- Rear cover of a round, tilting camera head; visible and handled. Datum: the centre of the head's face, depths measured backward.
- It meets the front cover at depth 14, where that is R96.5 outside, with a lip of R93.8 reaching 2 mm further back.
- Four 3.5 mm screws at (±46, 50) and (±64, −22) go from behind, through a metal plate whose rear face is at depth 25, into the front cover.
- Contents reach depth 64 off-centre. A loudspeaker, 28 mm across and 7 thick, sits in the middle behind them and sounds backward.
- A neck 52 mm wide enters from below. Its pivot is 67 below centre at depth 36, and the head tilts ±38° on it.
- About 12 W of heat to let out.
- 400 a year.

A double-curved skin with posts, wells and a grille in one piece is work for a mould, and PC-ABS stands the knocks. The wall is 2.5 mm. The dome leans inward from its rim, so it leaves the tool without slides, and it ends at depth 81, behind the loudspeaker.

Four posts reach in to depth 25 and press the metal plate against the front cover, so the same screws hold both. Their heads lie in deep wells on a 2.5 mm floor. Posts and wells are drafted.

The neck's slot is 56 to 58 mm wide, at least 2 mm clear on each side. It is open below and runs the full depth, so the neck can swing both ways.

A ring in the middle seats the loudspeaker. Of the 67 grille holes of 2.5 mm, 19 lie over it; the other 48 stand round it and let warm air out.

CAD program (build123d, mm):

```python
"""Head shell."""

from math import cos, radians, sin, tan
from build123d import *

HEAD_R = 96.5
BEZEL_DEPTH = 14
SLOT_W = 57
SLOT_TOP = -56
SHELL_WALL, SHELL_ARCS = 2.5, ((130, 15), (36, 60))  # the dome's side and corner, as radius and sweep
FRAME_T = 2
FRAME_DEPTH = 23
FRAME_BACK = FRAME_DEPTH + FRAME_T
POSTS = [(side * x, y) for x, y in ((46, 50), (64, -22)) for side in (-1, 1)]  # the screws that close the head
SPEAKER_D = 28


def polar(r, angle, across=0):
    return (r * cos(radians(angle)) - across * sin(radians(angle)), r * sin(radians(angle)) + across * cos(radians(angle)))


def circle_of(r, count, first=0):
    return [polar(r, first + k * 360 / count) for k in range(count)]


class Span(BaseSketchObject):
    """A rectangle between two x and two y, with round corners if r is given."""

    def __init__(self, xs, ys, r=0, mode=Mode.ADD):
        face = Face.make_rect(abs(xs[1] - xs[0]), abs(ys[1] - ys[0])).moved(Pos(sum(xs) / 2, sum(ys) / 2))
        super().__init__(face.fillet_2d(r, face.vertices()) if r else face, mode=mode)


def deep(depth):
    return Plane.XY.offset(-depth)


def post(points, low, high, mode=Mode.ADD):
    """Drafted round posts or cored holes, each end given as (diameter, depth)."""
    with Locations(*[(x, y, -high[1]) for x, y in points]):
        Cone(high[0] / 2, low[0] / 2, high[1] - low[1], align=(Align.CENTER, Align.CENTER, Align.MIN), mode=mode)


def dome_section(inset):
    """Half the section of the solid dome behind the bezel, drawn in by inset."""
    with BuildSketch(Plane.XZ) as outline:
        with BuildLine():
            start = point = Vector(HEAD_R - inset, -BEZEL_DEPTH)
            heading = Vector(polar(1, -91))
            for radius, sweep in SHELL_ARCS:
                arc = JernArc(point, heading, radius - inset, -sweep)
                point, heading = arc @ 1, arc % 1
            left = 89 - sum(sweep for _, sweep in SHELL_ARCS)
            apex = (0, point.Y - point.X * tan(radians(left / 2)))
            TangentArc(point, apex, tangent=heading)
            Polyline(apex, (0, -BEZEL_DEPTH), start)
        make_face()
    return outline.sketch


DOME_DEPTH, POST_FLOOR = 84, FRAME_BACK + SHELL_WALL  # a depth just clear of the dome, and the floor under the screws' heads
GRILLE = [(0, 0), *circle_of(5, 6), *circle_of(10, 12), *circle_of(30, 24), *circle_of(36, 24, 7.5)]  # sound and air


def screw_wells():
    with BuildPart() as wells:
        post(POSTS, (7.4, POST_FLOOR), (8.6, DOME_DEPTH))
    return wells.part


def shell_slot():
    with BuildPart() as slot:
        with BuildSketch(deep(DOME_DEPTH)):
            Span((-SLOT_W / 2 + 0.4, SLOT_W / 2 - 0.4), (-2 * HEAD_R, SLOT_TOP), 4)
        extrude(amount=DOME_DEPTH, taper=-0.6)
    return slot.part


with BuildPart() as inside:
    post(POSTS, (11, FRAME_BACK), (12.2, DOME_DEPTH))
    post([(0, 0)], (SPEAKER_D + 3.4, 72), (SPEAKER_D + 3.8, DOME_DEPTH))
    post([(0, 0)], (SPEAKER_D + 0.4, 72), (SPEAKER_D + 0.1, DOME_DEPTH), Mode.SUBTRACT)
    revolve(dome_section(SHELL_WALL / 2), Axis.Z, mode=Mode.INTERSECT)
with BuildPart() as shell:
    revolve(dome_section(0), Axis.Z)
    revolve(dome_section(SHELL_WALL), Axis.Z, mode=Mode.SUBTRACT)
    add(inside.part)
    add(screw_wells(), mode=Mode.SUBTRACT)
    post(POSTS, (4, FRAME_BACK), (3.9, POST_FLOOR), Mode.SUBTRACT)
    add(shell_slot(), mode=Mode.SUBTRACT)
    with BuildSketch(deep(DOME_DEPTH)):
        with Locations(*GRILLE):
            Circle(1.25)
    extrude(amount=10, mode=Mode.SUBTRACT)

result = shell.part
```
